On the end of a fixed 20 mm stub, this part closes a track roller and clamps its bearings. From the track's middle plane, the outer bearing's inner ring (20 mm bore, 27 mm outside) ends at 66 mm, level with the roller's turning face and the 42 mm outer ring; the stub stops at 65.5 mm and has an M8 thread, and nothing may stand out beyond the track's edge at 75 mm. The clamping force is about 10 kN, mud is thrown at it, and 200 are needed a year.

The cap stands still while the roller turns right behind it, so it may touch only the inner ring. A 26 mm boss, 1 mm high, does that and holds the rest of the cap 1 mm off the roller. The stub ends half a millimetre short, so the screw's force goes into the rings. On the ring's face, 10 kN is about 50 MPa.

The cover disc is 40 mm across, which hides nearly all of the 42 mm bearing from thrown mud. It is 6 mm thick, and the whole cap ends at 73 mm, inside the track's edge.

One countersunk M8 holds it, so no head stands out. Turned 6061 is enough, in two chuckings, and a 1.5 mm chamfer breaks the outer edge.

The model, in FreeCAD:

```python
"""Roller cap. The boss's face on the inner ring is at z = 0, 66 mm from the track's middle plane, and z points outward."""

import FreeCAD as App
import Part
from FreeCAD import Vector

CLEAR = {3: 3.4, 4: 4.5, 5: 5.5, 6: 6.6, 8: 9, 10: 11, 12: 13.5}  # ISO 273 medium
SINK = 2.24  # ISO 10642 head, in diameters
CAP_D, CAP_T = 40, 6


def countersunk(shape, z, m, depth):
    """Cut a countersunk screw hole that reaches down from height z on the axis."""
    d = CLEAR[m]
    lead_in = (SINK * m - d) / 2
    hole = Part.makeCylinder(d / 2, depth, Vector(0, 0, z - depth))
    sink = Part.makeCone(d / 2, d / 2 + lead_in, lead_in, Vector(0, 0, z - lead_in))
    return shape.cut(hole).cut(sink)


def make_roller_cap():
    boss = Part.makeCylinder(13, 1)
    cap = Part.makeCylinder(CAP_D / 2, CAP_T, Vector(0, 0, 1))
    rim = [e for e in cap.Edges if abs(e.CenterOfMass.z - (CAP_T + 1)) < 1e-6]
    cap = cap.makeChamfer(1.5, rim)
    cap = cap.fuse(boss).removeSplitter()
    return countersunk(cap, CAP_T + 1, 8, CAP_T + 1)


result = make_roller_cap()
Part.show(result)
```
